- A removable cover for the service opening in a robot's upper arm, behind which lie the screws of the shoulder joint.
- Datum: the flat seat round the opening, on its axis; outward is positive.
- Opening: 97 mm bore, 8 mm deep.
- Seat: 116 mm outside diameter.
- Threads in the seat: three M3 on a 105 mm circle, at 90, 210 and 330 degrees, 8 mm deep.
- Sleeves and hoses brush past, so nothing may catch.
- Loads: handling and wiping with disinfectant only.
- Yearly need: 200.

The cap carries no load but is seen and wiped, so it is moulded in PC-ABS with a smooth outer face.

It is 114 mm across, 1 mm inside the seat's edge all round. A 96.4 mm spigot reaches 3 mm into the 97 mm bore and centres the cap with 0.3 mm a side. The crown is 2.5 mm thick and rises gently from 4 mm at the rim to 6 mm in the middle, which stiffens it and sheds liquid.

Outside the spigot the rim is solid and 4 mm thick. This is where the three M3 screws pass, and their countersinks are 1.7 mm deep, leaving 2.3 mm under the heads. The heads sink in, so sleeves and hoses do not catch. The outer edge has draft and a 1 mm rounding.

The part in CadQuery (millimetres):

```python
"""Large cap. A shallow round lid with a spigot; z = 0 is its seat."""

import math
import cadquery as cq

CLEAR = {2: 2.5, 2.5: 2.9, 3: 3.4, 4: 4.5, 5: 5.5, 6: 6.6, 8: 9}
DOME_WALL = 2.5
DRAFT = 1
CAP_LARGE = 114
CAP_HEIGHT = 6


def lean(height, draft=DRAFT):
    """How far a drafted wall moves over a height."""
    return height * math.tan(math.radians(draft))


CAP_RIM = 4


def cap_spigot(d):
    return (d - 17) / 2 - 0.3


d = CAP_LARGE

r, spigot, under_rim = d / 2, cap_spigot(d), CAP_RIM - DOME_WALL
cap = (
    cq.Workplane("XZ")
    .polyline([
        (0, CAP_HEIGHT), (r / 3, CAP_HEIGHT), (r - 9, CAP_RIM), (r - lean(CAP_RIM), CAP_RIM), (r, 0),
        (spigot, 0), (spigot, -2.5), (spigot - 0.5, -3), (spigot - 1.5, -3),
        (spigot - 1.6, under_rim), (r / 3, CAP_HEIGHT - DOME_WALL), (0, CAP_HEIGHT - DOME_WALL),
    ])
    .close()
    .revolve(360, (0, 0, 0), (0, 1, 0))
)

# the upper edge of the rim, second in size to the edge at the seat
cap = cap.edges(cq.selectors.RadiusNthSelector(-2)).fillet(1)

cap = (
    cap.copyWorkplane(cq.Workplane("XY", origin=(0, 0, CAP_RIM)))
    .polarArray((d - 9) / 2, 90, 360, 3)
    .cskHole(CLEAR[3], 6.72, 90)
)

result = cap
```
